A tester connects his gauge through this small shut-off, once a year. Distances are from its ball's centre.

Rear: its 1/4 inch NPT end screws into a port tapped straight (NPSC), whose face is at 13, going in 8. The machined spot round the port is 21.5 across. Front: a hose nose screws in, M15 × 1, its shoulder at 12.5 and its inner end at 4.8. The ball is 12 with a 4.8 bore. The rear seat is 10.9 across, floor at 6.8.

Side: a 6.92 stem with a 9 mm collar, put in from inside, bears outward at 7.2. Its O-ring, 1.5 cord on a 4.6 groove, sits at about 13 and wants 20% squeeze. The stem's slotted end is at 17.5 and must be reachable with a screwdriver.

It sees 20.7 bar in test and stays outdoors. Two per product: 120,000 a year.

A barrel with a side boss would waste much bar, so I cast it in phosphor bronze and turn the rest. The barrel is 19.5 mm, inside the 21.5 spot. Its chamber is 14 mm, leaving 2.75 of wall: 2.07 × 7 / 2.75 = 5 MPa at test pressure. Under the M15 thread 2.25 mm remains.

Thread, chamber and rear seat pocket, 11 mm, are turned from the front in one chucking, so that the seats face each other squarely. The male pipe end has only a 4.8 bore, which leaves it thick.

The stem boss is 12.5 mm and ends at 16.5, so the slotted end stands 1 mm proud. Its hole is 7 mm, which squeezes the O-ring from 1.5 to 1.2. A recess, 9.4 mm, takes the collar and gives it a shoulder at 7.2. A steep cone leads from there into the hole, since the O-ring enters from inside and would be cut by a sharp edge.

CAD program (CadQuery, mm):

```python
"""Cock body."""

from math import radians, sqrt, tan
import cadquery as cq

NPT_14 = 13.7, 1.411  # 1/4-18 NPT; its ports are tapped straight (NPSC)
M15 = (15, 1)
COCK_D, COCK_BACK, COCK_FRONT, COCK_TAIL, COCK_STEM_BOSS_D, COCK_BOSS_OUT = 19.5, -9.5, 12.5, -21, 12.5, 16.5
COCK_BORE = 4.8
COCK_STEM_D = 7
COCK_SEAT_D = 11
COCK_SEAT_FLOOR = 6.8
COCK_POCKET_Z = 4.8
COCK_COLLAR_OUT = 7.2
COCK_RECESS_D = 9.4
RING_LEAD = (0.4, 60)
ALONG_STEM = cq.Plane(origin=(0, 0, 0), xDir=(0, 0, 1), normal=(-1, 0, 0))

COCK_CHAMBER_R = (M15[0] - M15[1]) / 2
COCK_PIPE = [(NPT_14[0] / 2 - 1.2, COCK_TAIL), (NPT_14[0] / 2, COCK_TAIL + 1.2), (NPT_14[0] / 2, COCK_BACK)]
COCK_CHAMBER = [
    (M15[0] / 2 + 0.25, COCK_FRONT), (M15[0] / 2, COCK_FRONT - 0.25), (M15[0] / 2, COCK_POCKET_Z), (COCK_CHAMBER_R, COCK_POCKET_Z),
    (COCK_CHAMBER_R, -COCK_POCKET_Z), (COCK_SEAT_D / 2, -COCK_POCKET_Z), (COCK_SEAT_D / 2, -COCK_SEAT_FLOOR)]


def turned(points):
    """A solid turned about Z from (radius, z) corners."""
    return cq.Workplane("XZ").polyline(points).close().revolve(360, (0, 0, 0), (0, 1, 0))


def cock_outside():
    setback = 2 * tan(radians(22.5))  # of the 2 mm round between the back chamfer and the side
    shell = (
        cq.Workplane("XZ")
        .moveTo(0, COCK_BACK)
        .lineTo(COCK_D / 2 - 1.5, COCK_BACK)
        .lineTo(COCK_D / 2 - setback / sqrt(2), COCK_BACK + 1.5 - setback / sqrt(2))
        .tangentArcPoint((COCK_D / 2, COCK_BACK + 1.5 + setback), relative=False)
        .lineTo(COCK_D / 2, COCK_FRONT)
        .lineTo(0, COCK_FRONT)
        .close()
        .revolve(360, (0, 0, 0), (0, 1, 0))
    )
    boss = cq.Workplane(ALONG_STEM).circle(COCK_STEM_BOSS_D / 2).extrude(COCK_BOSS_OUT)
    # the seam where the boss meets the side
    seam = cq.selectors.BoxSelector((-COCK_D / 2 - 0.25, -7, -7), (-7, 7, 7))
    return shell.union(boss).edges(seam).fillet(1.5)


body = (
    cock_outside()
    .union(turned([(0, COCK_TAIL), *COCK_PIPE, (0, COCK_BACK)]))
    .cut(turned([(0, COCK_FRONT), *COCK_CHAMBER, (0, -COCK_SEAT_FLOOR)]))
    .faces("<Z").workplane(origin=(0, 0, 0)).hole(COCK_BORE)
)

stem_bore = (
    cq.Workplane("XZ")
    .polyline([
        (0, 0),
        (0, COCK_RECESS_D / 2),
        (-COCK_COLLAR_OUT, COCK_RECESS_D / 2),
        (-COCK_COLLAR_OUT, COCK_STEM_D / 2 + RING_LEAD[0]),  # the O-ring's lead-in
        (-COCK_COLLAR_OUT - RING_LEAD[0] * tan(radians(RING_LEAD[1])), COCK_STEM_D / 2),
        (-COCK_BOSS_OUT, COCK_STEM_D / 2),
        (-COCK_BOSS_OUT, 0),
    ])
    .close()
    .revolve(360, (0, 0, 0), (1, 0, 0))
)

result = body.cut(stem_bore)
```
